- Lies between the sole and the housing of a switchable magnetic base. It leads flux between them, makes room for a hand lever and stops its swing.
- Datum: lever pivot axis on the sole's top face; x to the rear.
- The sole is 60 mm wide, from x = -40 to 30; the housing starts at x = -30.
- The lever is 2.5 mm thick and runs 0.25 mm above the sole. It needs at least 0.2 mm under the housing. Its disc is 45 mm across; its arm is 16 mm wide out to radius 32 mm and swings 30° to either side of x.
- Four M4 clamping screws pass at (±15, ±24.5). Two M2.5 screws rise 2.7 mm out of the sole at (-36, ±25).
- Ahead of the housing, a slide passes 4 mm above the sole.
- Worst load: 100 N on the lever at radius 55 mm, against either stop.
- Clean room, 15 to 35 °C. Make 400 a year.

Thickness is the size that matters: 3 mm gives the 2.5 mm lever 0.25 mm on each face. It also stays 1 mm below the passing slide.

The outline is flat and needs no tooling, so it is laser cut from S235 plate, which also carries the flux. The M2.5 holes are tapped in a jig. Both faces are then ground, because they set the lever's slot and keep everything above level. Chrome protects the steel.

A 47 mm bore clears the lever's disc by 1 mm all round. The plate ends at x = 21, where the bore breaks through the rear edge and leaves one open window for the whole swing.

The window's two straight sides are the stops. Each meets the arm over 6.8 mm, about 25.5 mm from the axis: 100 N × 55 / 25.5 = 216 N, or 13 MPa on the 2.5 mm lever edge. An M4 screw clamps the plate right behind each stop, with 3.5 mm of steel between hole and stop face.

The part in build123d (millimetres):

```python
"""Spacer."""

from typing import NamedTuple
from build123d import *

class Screw(NamedTuple):
    """An ISO 4762 size with its holes."""

    d: float
    pitch: float
    head: float
    key: float
    clear: float
    bore: float


M2_5 = Screw(2.5, 0.45, 4.5, 2, 2.9, 5)
M4 = Screw(4, 0.7, 7, 3, 4.5, 8)
STAGE = 60
HALF = STAGE / 2
SOLE_L = 70
SOLE_FRONT = HALF - SOLE_L
SPACER_T, SPACER_REAR, SPACER_R = 3, 21, 1.5
SPACER_BORE = 47
SOLE_SCREW_X = 15
SOLE_SCREW_Y = 24.5
TOE_SCREW_X = -36
TOE_SCREW_Y = 25
TOE_MOUTH = 3
LEVER_R = 55
LEVER_SWING = 60
LEVER_W = 16
UP = (0, 0, 1)
HANGING = (Align.CENTER, Align.CENTER, Align.MAX)
SIDES = (-1, 1)
SOLE_SCREWS = [(i * SOLE_SCREW_X, j * SOLE_SCREW_Y) for i in SIDES for j in SIDES]
TOE_SCREWS = [(TOE_SCREW_X, j * TOE_SCREW_Y) for j in SIDES]


def facing(normal, points):
    """Places on a face, with z out of it."""
    return [Plane(point, z_dir=normal).location for point in points]


def level(z, points, normal=UP):
    return facing(normal, [(x, y, z) for x, y in points])


def drilled(places, d, depth):
    with Locations(*places):
        Cylinder(d / 2, depth, align=HANGING, mode=Mode.SUBTRACT)


with BuildPart() as spacer:
    with BuildSketch():
        with Locations(((SOLE_FRONT + SPACER_REAR) / 2, 0)):
            RectangleRounded(SPACER_REAR - SOLE_FRONT, STAGE, SPACER_R)
        Circle(SPACER_BORE / 2, mode=Mode.SUBTRACT)
        for side in SIDES:  # the lever's two stops
            Rectangle(LEVER_R, LEVER_W, rotation=side * LEVER_SWING / 2, align=(Align.MIN, Align.CENTER), mode=Mode.SUBTRACT)
    extrude(amount=SPACER_T)
    drilled(level(SPACER_T, SOLE_SCREWS), M4.clear, SPACER_T)
    with Locations(*level(SPACER_T, TOE_SCREWS)):
        CounterSinkHole(M2_5.d / 2, TOE_MOUTH / 2, counter_sink_angle=90)

result = spacer.part
```
